A lunar craft's propellant tanks each need a gas inlet and a liquid outlet. This part takes the pipe through the tank's wall.

- Tank: a titanium sphere, 300 mm outside, 1.2 mm wall, with an 8 mm hole for this part.
- Pipe: titanium, 6 mm outside and 4 mm inside, butt-welded to the part by an orbital head that grips a straight, round length.
- At the outlet, a dip tube of the same size is welded to the part's inner end, about 2 mm below the sphere's surface.
- The tank wears 3 mm of insulation, with a 16 mm hole round the part. The weld to the pipe is made outside it.
- Contents: hydrazine and helium at 19 bar. No seal or thread may leak in years of vacuum, so every joint is welded.
- Needed: 16 a year.

Everything this part touches is welded titanium, so it is titanium grade 2 as well. All its surfaces are round, and a lathe makes it from bar in two chuckings.

A spigot 7.9 mm across and 2 mm long centres it in the tank's hole, and the dip tube butts against its end. A collar 14 mm across and 2 mm thick rests on the sphere, and its rim gives the weld a place well away from the hole. On a sphere this large, the flat collar stands only 0.16 mm off at its edge. It also passes the 16 mm hole in the insulation.

Beyond the collar the part is a 6 mm stub with a 4 mm bore, the same as the pipe, so the butt weld has equal walls and no step in the flow. It ends 27 mm from the tank, which leaves about 24 mm outside the insulation for the weld head. Pressure hardly matters: 1.9 MPa x 2 mm / 1 mm is about 4 MPa.

The part in OpenSCAD (millimetres):

```openscad
// Tank port.

$fn = 96;

PORT_HOLE = 8;
PORT_L = 27;
PIPE_D = 6;  // a 6 x 1 stub, butt-welded to its pipe by an orbital head
PIPE_BORE = 4;

r = PORT_HOLE / 2 - 0.05;
inside = PIPE_BORE / 2;
flange_r = 7;
flange_t = 2;
spigot_l = 2;
chamfer = 0.3;

// Half section of a round piece, as [r, z]
rotate_extrude()
    polygon([
        [inside, -spigot_l],
        [r - chamfer, -spigot_l],
        [r, -spigot_l + chamfer],
        [r, 0],
        [flange_r, 0],
        [flange_r, flange_t - chamfer],
        [flange_r - chamfer, flange_t],
        [PIPE_D / 2, flange_t],
        [PIPE_D / 2, PORT_L],
        [inside, PORT_L]
    ]);
```
